Two batteries stand side by side on the floor of a warehouse robot and must not slide when it brakes. This part locates them at their feet.

Sizes in mm, x and y from the middle of the robot:
- Each battery has a base of 172 x 330 and weighs 31 kg. Their centres are at x ±100, y 76.
- Foam liners, 100 long, 5 high and 2 thick, lie between the part and the middle of each battery's two ends and inner side. The outer sides are held by other parts.
- The floor is 5 mm aluminium plate and may be tapped anywhere.
- A wall stands at y 253. Towards −y the floor is free as far as y −110.
- The robot brakes at up to 1.3 m/s² in any direction.
- Batteries are lifted in and out from above.
- 1,000 a year.

The batteries only need a low stop: at 1.3 m/s² each pushes with 31 x 1.3 = 40 N. A flat plate does it, laser cut from 5 mm 5052 sheet with no bends, as high as the liners.

Its shape is an I. The web fills the 28 mm between the batteries less two liners, so it is 24 wide. The end bars start 2 mm beyond the battery ends, at y −91 and 243, and reach out to x ±170. The near bar is 15 deep. The far one has only 10 mm before the wall, so I make it 9. It is the weak place: 40 N at 88 mm from the web bends a section of 9 x 5, giving 3,520 / 67.5 = 52 MPa, which the sheet bears easily.

Four M4 screws go into the floor, two through the web and two through the near bar, so the narrow bar stays undrilled.

The model, in FreeCAD:

```python
"""Battery frame."""

import FreeCAD as App
import Part
from FreeCAD import Vector

CLEAR = {3: 3.4, 4: 4.5, 5: 5.5, 6: 6.6, 8: 9}  # ISO 273
TRAY_T = 5
BATTERY_L = 330
BATTERY_W = 172
BATTERY_X = 100
BATTERY_Y = 76
BATTERY_PLAY = 2
FRAME_SCREWS = [(0, -60), (0, 214), (-150, -99), (150, -99)]


def both_ways(*half):
    """An outline that is symmetric about the y axis, from its right half."""
    corners = [*half, *[(-x, y) for x, y in reversed(half)]]
    points = [Vector(x, y, 0) for x, y in corners]
    return Part.Face(Part.makePolygon(points + points[:1]))


web = BATTERY_X - BATTERY_W / 2 - BATTERY_PLAY
near, far = [BATTERY_Y + s * (BATTERY_L / 2 + BATTERY_PLAY) for s in (-1, 1)]

frame = both_ways((170, near - 15), (170, near), (web, near), (web, far), (170, far), (170, far + 9)).extrude(Vector(0, 0, TRAY_T))
upright = [e for e in frame.Edges if abs(e.CenterOfMass.z - TRAY_T / 2) < 1e-6]
frame = frame.makeFillet(2, upright)

holes = [Part.makeCylinder(CLEAR[4] / 2, TRAY_T, Vector(x, y, 0)) for x, y in FRAME_SCREWS]
frame = frame.cut(holes)

result = frame
Part.show(result)
```
